Closes the motor end of a Roots vacuum pump, carries two shafts and supports the pump. Datum: casing end face, midway between shafts; depth toward motor, y left seen from motor, z up; mm.

- Shafts at y ±40: necks 31.78 to depth 5, sleeves 30, lip seals 47x7, sprung bearings 52x15 ending at 35.
- Iron casing, 248x176, near 100 °C, lobe tips clearing it by 0.10: M8 threads at ±84/±72, ±112/±38 (y/z); 8 mm dowels ±114/-18.
- Motor adapter at depth 35: ten M6 screws, every 45° at radius 74 round the shafts' outer sides; dowels 0/-75, 112/18.
- Nitrogen, R1/8 fitting at y -124, to both shafts ahead of the seals.
- Lifting post M12, depth 21, 0/88; machine 145 kg.
- Depth 17.5: mount studs M8 at -90/-120, 58/-120; catch bolt M10 at -52/-85.5; M5 clips at 59/88, -110/-106.
- Silencer arm, depth 35: M6 at -102/-98, -78/-98.
- M5 clip, depth 25, -124/55.
- 1,500 a year.

The shafts' spacing rules this part, since the lobes have only 0.10 mm. I use ductile iron, like the casing. An aluminium plate, 80 K warmer than at assembly, would spread the 80 mm centres by 80 x 80 x 11e-6 = 0.07 mm more than the casing.

Sand casting gives the plate and its two 40 mm wide legs in one piece. Both shafts' seats are cut in one set-up, the dowel holes are reamed together with the casing's and the adapter's, and the plate is nickel-plated.

The 35 mm thickness is a row of bores for each shaft. 32 mm leaves 0.11 mm round the neck before plating, to throttle the gas; 38 mm, from depth 5, is the nitrogen ring; 47 mm takes the seal and 52 mm the bearing. One gallery at depth 7.5, 4 mm across at the rings, crosses both, so one fitting feeds them.

A groove 4 x 2.3 mm runs round both shafts and squeezes a 3 mm O-ring by 23%. The M8 heads are sunk 9 mm, so that the adapter lies flat.

The part in build123d (millimetres):

```python
"""Motor end plate. The casing's end face lies at x = 36 and the motor toward -x, so x = 36 - depth; y and z are the brief's."""

import math
from build123d import *

X, Y, Z = Vector(1, 0, 0), Vector(0, 1, 0), Vector(0, 0, 1)
ORIGIN, BOTH, CUT = (0, 0, 0), (-1, 1), Mode.SUBTRACT
CLEAR = {3: 3.4, 4: 4.5, 5: 5.5, 6: 6.6, 8: 9}  # clearance holes
COARSE = {3: 0.5, 4: 0.7, 5: 0.8, 6: 1, 8: 1.25, 10: 1.5, 12: 1.75}
TAP_DRILL = {3: 2.5, 4: 3.3, 5: 4.2, 6: 5, 8: 6.8, 10: 8.5, 12: 10.2}
PIPE_8, PIPE_8_PITCH, PIPE_8_CORE, PIPE_4, PIPE_4_PITCH = 9.73, 0.907, 8.8, 13.16, 1.337  # R1/8 and R1/4 pipe threads
PORT_DEPTH = 10
GROOVE_W = 4
GROOVE_H = 2.3
DOWEL_L = 20
DOWEL_PRESS = 7.98
DOWEL_SLIP = 8.02
BASE_T = 10
BASE_Z = 70
DECK_Z = BASE_Z + BASE_T
INLET_X = 296
EYE_X = (15, 296)
PUMP_Y, PUMP_Z = 55, 240
CENTRES = 80
SHAFT_Y = (-CENTRES / 2, CENTRES / 2)  # drive, driven
CASING_X = (36, 272)
HALF_W = 124
HALF_H = 88
CORNER_R = 24
STOCK = 2.5
CAST_DRAFT = 1.5
CAST_R = 3
END_SEAL_R = 64  # centre line of the O-rings
PLATE_T, PLATE_SINK = 35, 9
PLATE_X = (CASING_X[0] - PLATE_T, CASING_X[1] + PLATE_T)  # outer faces: motor end, gear end
PLATE_PATTERN = [(a * y, b * z) for y, z in ((84, 72), (112, 38)) for a in BOTH for b in BOTH]
PLATE_BOLTS = (PLATE_PATTERN, PLATE_PATTERN[1:])  # at the gear end the exhaust passage takes one screw's place
PLATE_DOWELS = ((-114, -18), (114, -18))
RING_R = 74
RING_BOLTS = [(s * (CENTRES / 2 + RING_R * math.cos(math.radians(a))), RING_R * math.sin(math.radians(a))) for s in BOTH for a in range(-90, 91, 45)]
ADAPTER_DOWELS = ((0, -75), (112, 18))
NECK_BORE = 32
NECK_L = 5
PURGE_D = 38
SEAL_D = 47
SEAL_AT = 10
BEARING_D = 52
BEARING_W = 15
SHIM_T = 0.5
BEARING_AT, PURGE_AT = PLATE_T - BEARING_W, (NECK_L + SEAL_AT) / 2
PLATE_BORES = ((NECK_BORE, 0), (PURGE_D, NECK_L), (SEAL_D, SEAL_AT), (BEARING_D, BEARING_AT - SHIM_T))  # each with its distance from the casing
LEAD_IN = 0.6
PURGE_BORE = 4
PURGE_STEP = (6, 48)
RETAINER_SCREWS = [(y, s * 33) for y in SHAFT_Y for s in BOTH]
OIL_WAY_Z, OIL_WAY, OIL_WAY_DEPTH = 12, (48, 8), 17.5  # leads oil in behind both fixed bearings
LEG_Y = (-90, 58)
LEG_W = 40
MOUNT_H = 40
MOUNT_STUD = 23
LEG_X = (CASING_X[0] - PLATE_T / 2, CASING_X[1] + PLATE_T / 2)
LEG_Z, CLIP_PAD_Z = DECK_Z + MOUNT_H - PUMP_Z, -97
CATCH_Y = -52
CATCH_D = 10
CATCH_SEAT = 20
WATER_BORE = 11.8
JACKET_BORE, JACKET_X, JACKET_Y, JACKET_Z, JACKET_PORT_L = 8, CASING_X[1] + 11, 98, 58, 13
JACKET_WAYS = (*[((JACKET_X, -HALF_W, s * JACKET_Z), Y, HALF_W + JACKET_Y + 5, (PIPE_4, PIPE_4_PITCH, WATER_BORE)) for s in BOTH],
               ((JACKET_X, JACKET_Y, HALF_H), -Z, HALF_H + JACKET_Z + 5, (PIPE_8, PIPE_8_PITCH, PIPE_8_CORE)))  # mouth, way, depth and port
STAY_SCREW = Vector(INLET_X - 14, -100, HALF_H)
ARM_Z = 142
ARM_SCREWS = [(y, ARM_Z) for y in (-47, -23)]
RUN_Z = 122
CLIP_RISE = 12
MANIFOLD_Y = -110
PURGE_X = (CASING_X[0] - PURGE_AT, CASING_X[1] + PURGE_AT)
BALLAST_Y = 95
BALLAST_Z = 380
PURGE_Z = 276
BALLAST_CLIP = Vector(LEG_X[0], BALLAST_Y, BALLAST_Z)
TUBE_STAY_W = 20
TUBE_STAY_SCREW = 19
PURGE_CLIP = Vector(PLATE_X[0] + TUBE_STAY_W / 2, MANIFOLD_Y, PURGE_Z)  # lifts the long purge line's first mode to about 80 Hz, over the rotors' 48 and 58


def facing(at, way=Z, across=None):
    """The place at a point, with its z along a way."""
    return Location(Plane(origin=at, x_dir=across, z_dir=way))


BALLAST_STAY_SCREW = (BALLAST_CLIP.X, BALLAST_Y + TUBE_STAY_SCREW - PUMP_Y, HALF_H)
PURGE_STAY_SCREW = (PURGE_CLIP.X, -HALF_W, PURGE_Z + TUBE_STAY_SCREW - PUMP_Z)


def block(xs, ys, zs, r=0, along="z", mode=Mode.ADD):
    """A pad or pocket between limits, its corners rounded about one axis."""
    plane, us, vs, ws = {"x": (Plane.YZ, ys, zs, xs), "y": (Plane.ZX, zs, xs, ys), "z": (Plane.XY, xs, ys, zs)}[along]
    with BuildSketch(plane.offset(min(ws)), mode=Mode.PRIVATE) as outline:
        with Locations((sum(us) / 2, sum(vs) / 2)):
            Rectangle(abs(us[1] - us[0]), abs(vs[1] - vs[0]))
        if r:
            fillet(outline.vertices(), r)
    extrude(outline.sketch, abs(ws[1] - ws[0]), dir=plane.z_dir, mode=mode)


def rod(d, length, places=(ORIGIN,), way=Z, mode=Mode.ADD):
    with Locations(*[facing(p, way) for p in places]):
        Cylinder(d / 2, length, align=(Align.CENTER, Align.CENTER, Align.MIN), mode=mode)


def drill(d, depth, places=(ORIGIN,), way=Z):
    rod(d, depth, places, way, CUT)


def tap(d, depth, places=(ORIGIN,), way=Z):
    """A blind thread, drilled two pitches deeper."""
    drill(d, depth, places, way)
    drill(TAP_DRILL[d], depth + 2 * COARSE[d], places, way)


def ream(d, depth, places=(ORIGIN,), way=Z):
    drill(d, depth, places, way)
    drill(round(d - 0.2, 1), depth + 0.6, places, way)


def machine(holes):
    """Cuts a hole table: kind, diameter, depth, mouths and way."""
    for kind, d, depth, *where in holes:
        {"tap": tap, "ream": ream}.get(kind, drill)(d, depth, *where)


def boss(d, length, places=(ORIGIN,), way=Z, draft=1, mode=Mode.ADD):
    """A moulded or cast boss or hole, of that diameter at its root."""
    with Locations(*[facing(p, way) for p in places]):
        Cone(d / 2, d / 2 - length * math.tan(math.radians(draft)), length, align=(Align.CENTER, Align.CENTER, Align.MIN), mode=mode)


def oval(r, xs, bore=0, mode=Mode.ADD, draft=0):
    """A pad, pocket or groove at one distance round both shafts."""
    with BuildSketch(Plane.YZ.offset(min(xs)), mode=Mode.PRIVATE) as outline:
        SlotCenterToCenter(CENTRES, 2 * r)
        if bore:
            SlotCenterToCenter(CENTRES, 2 * bore, mode=CUT)
    extrude(outline.sketch, abs(xs[1] - xs[0]), dir=X, taper=draft, mode=mode)


def end_groove(face, way):
    oval(END_SEAL_R + GROOVE_W / 2, (face, face + way * GROOVE_H), END_SEAL_R - GROOVE_W / 2, CUT)


def plate_casting(end):
    """Drawn from the face toward the casing. The edges that carry something have stock."""
    extra = STOCK + 1
    with BuildPart() as plate:
        with BuildSketch(Plane.YZ.offset(-STOCK)) as outline:
            with Locations((-extra / 2, extra / 2)):
                RectangleRounded(2 * HALF_W + extra, 2 * HALF_H + extra, CORNER_R)
            with Locations(*[(y - extra / 2, LEG_Z - extra) for y in LEG_Y]):
                Rectangle(LEG_W + extra, HALF_H, align=(Align.CENTER, Align.MIN))
            fillet(outline.vertices().filter_by(lambda corner: corner.Y < CORNER_R / 2 - HALF_H), 2 * CAST_R)
        extrude(amount=PLATE_T + 2 * STOCK, taper=CAST_DRAFT)
    return Pos(CASING_X[end], 0, 0) * (plate.part if end else plate.part.mirror(Plane.YZ))


def plate_holes(end):
    inner, outer, out = CASING_X[end], PLATE_X[end], X * BOTH[end]
    bolts = [(outer, y, z) for y, z in PLATE_BOLTS[end]]
    holes = [("drill", CLEAR[8], PLATE_T, bolts, -out), ("spot", 14, PLATE_SINK, bolts, -out),
             ("ream", DOWEL_SLIP, PLATE_T + LEAD_IN, [(inner, y, z) for y, z in PLATE_DOWELS], out),
             ("tap", 6, 15, [(outer, y, z) for y, z in RING_BOLTS], -out), ("tap", 12, 24, [(EYE_X[end], 0, HALF_H)], -Z),
             ("tap", 8, MOUNT_STUD + 2, [(LEG_X[end], y, LEG_Z) for y in LEG_Y], Z),
             ("spot", CATCH_SEAT, STOCK, [(LEG_X[end], CATCH_Y, -HALF_H)], Z), ("tap", CATCH_D, 16, [(LEG_X[end], CATCH_Y, STOCK - HALF_H)], Z)]
    if end:
        return [*holes, ("tap", 5, 12, [(outer, y, z) for y, z in RETAINER_SCREWS], -X), ("tap", 6, 11, [STAY_SCREW], -Z)]
    return [*holes, ("ream", DOWEL_PRESS, DOWEL_L / 2, [(outer, y, z) for y, z in ADAPTER_DOWELS], X),
            ("tap", 6, 15, [(outer, y - PUMP_Y, z - PUMP_Z) for y, z in ARM_SCREWS], X), ("tap", 5, 10, [BALLAST_STAY_SCREW], -Z),
            ("tap", 5, 10, [(LEG_X[end], LEG_Y[0] - LEG_W / 2, RUN_Z + CLIP_RISE - PUMP_Z)], Y), ("tap", 5, 10, [PURGE_STAY_SCREW], Y)]


end = 0

side, inner, outer = BOTH[end], CASING_X[end], PLATE_X[end]
out, casting = X * side, plate_casting(end)
with BuildPart() as plate:
    add(casting)
    block((inner, outer), (-HALF_W, HALF_W), (LEG_Z, HALF_H), mode=Mode.INTERSECT)
    if end:
        for mouth, way, length, (thread, _, core) in JACKET_WAYS:
            for d, depth in ((JACKET_BORE, length), (core, JACKET_PORT_L), (thread, PORT_DEPTH)):
                drill(d, depth, [mouth], way)
        with BuildSketch(Plane.YZ.offset(outer)):
            with Locations((0, OIL_WAY_Z)):
                SlotOverall(*OIL_WAY)
        extrude(amount=-OIL_WAY_DEPTH, mode=CUT)
    else:
        block((inner, outer), (-HALF_W, LEG_Y[0] - LEG_W / 2), (LEG_Z, CLIP_PAD_Z), mode=CUT)
    for d, begins in PLATE_BORES:
        drill(d, PLATE_T - begins, [(outer, y, 0) for y in SHAFT_Y], -out)
    for d, mouth in ((SEAL_D, BEARING_AT - SHIM_T), (BEARING_D, PLATE_T)):
        boss(d + 2 * LEAD_IN, LEAD_IN, [(inner + side * mouth, y, 0) for y in SHAFT_Y], -out, 45, CUT)
    for d, depth in ((PURGE_BORE, HALF_W + SHAFT_Y[1]), PURGE_STEP, (PIPE_8_CORE, PORT_DEPTH + 2), (PIPE_8, PORT_DEPTH)):
        drill(d, depth, [(PURGE_X[end], -HALF_W, 0)], Y)
    end_groove(inner, side)
    machine(plate_holes(end))

result = plate.part
```
